This plate closes the control end of a rail cart's welded frame. Measure from the middle of its top edge, which lies under the edge of a 1600 mm wide deck.

Four frame webs, 6 mm thick and 345 mm deep, end on its back at 562 and 708 mm either side. Two buffers with M16 studs sit 635 mm either side, 236 mm down. Each stud screws into a thick seat right behind the plate, and each buffer takes about 170 J in a collision.

A control box, 387 x 240 mm, passes through the plate, centred 192 mm down. On its left side, behind the plate, are a key switch 152 mm down, a pendant socket 212 mm down and a beacon 230 mm down. They lie 194 to 342 mm left of centre. Hands must reach the first two, and the beacon's light must show in front.

60 a year.

Buffer blows go straight through the plate into the seats behind, so it needs no great thickness. I use 6 mm S235, laser-cut because the outline and openings then cost no tooling.

It is 1590 mm wide at the top, 5 mm short of the deck at each side. It is 345 mm deep, to cover the webs' ends. Below 145 mm it narrows to 1495 mm, which still leaves 36 mm outside the outer webs for their welds.

The window is 402 x 260 mm and leaves 7.5 mm beside the box and 10 mm above and below. A round-ended slot, 640 x 115 mm and centred 187 mm down, runs out past the window on both sides. Its left end gives access to key and socket and shows part of the beacon's lens. The buffer holes are 19.5 mm, so a stud finds its thread even if the plate is welded on slightly off. Two five-pointed stars are cut through, 418 mm either side.

The model, in CadQuery:

```python
"""Control end plate."""

import math
import cadquery as cq

DECK_Z = 500
DECK_T = 8
UNDER = DECK_Z - DECK_T
PLATE_T = 6                                         # thickness of the plate
END_W, END_H, END_UPRIGHT, END_FOOT_W = 1590, 345, 145, 1495
SLOT_L, SLOT_H, SLOT_Z = 640, 115, 305
WINDOW_W, WINDOW_H = 402, 260
STAR_R, STAR_X, STAR_Z = 54, 418, 285
BUFFER_Z = 256
BUFFER_STUD = 16
GIRDER_X = 635
BOX_Z = 300
CLEARANCE = {3: 3.4, 4: 4.5, 5: 5.5, 6: 6.6, 8: 9, 10: 11, 12: 13.5, 16: 17.5}


def end_blank():
    """The outer edge, the stars and the buffer holes; the origin is the middle of the top edge."""
    side = [(END_W / 2, 0), (END_W / 2, -END_UPRIGHT), (END_FOOT_W / 2, -END_H)]
    valley = STAR_R * math.sin(math.radians(18)) / math.sin(math.radians(54))
    star_points = []
    for k in range(10):
        radius = valley if k % 2 else STAR_R
        angle = math.radians(90 + 36 * k)
        star_points.append((radius * math.cos(angle), radius * math.sin(angle)))

    blank = (
        cq.Workplane("XY")
        .polyline([(-x, y) for x, y in side] + side[::-1])
        .close()
        .extrude(PLATE_T)
        .edges("|Z")
        .edges("<Y")
        .fillet(3)
    )
    star = cq.Workplane("XY").polyline(star_points).close().extrude(PLATE_T)
    for x in (-STAR_X, STAR_X):
        blank = blank.cut(star.translate((x, STAR_Z - UNDER, 0)))
    buffer_holes = (
        cq.Workplane("XY")
        .pushPoints([(-GIRDER_X, BUFFER_Z - UNDER), (GIRDER_X, BUFFER_Z - UNDER)])
        .circle(CLEARANCE[BUFFER_STUD] / 2 + 1)
        .extrude(PLATE_T)
    )
    return blank.cut(buffer_holes)


slot = (
    cq.Workplane("XY")
    .center(0, SLOT_Z - UNDER)
    .slot2D(SLOT_L, SLOT_H)
    .extrude(PLATE_T)
)
window = (
    cq.Workplane("XY")
    .center(0, BOX_Z - UNDER)
    .rect(WINDOW_W, WINDOW_H)
    .extrude(PLATE_T)
    .edges("|Z")
    .fillet(3)
)
plate = end_blank().cut(slot).cut(window)

result = plate
```
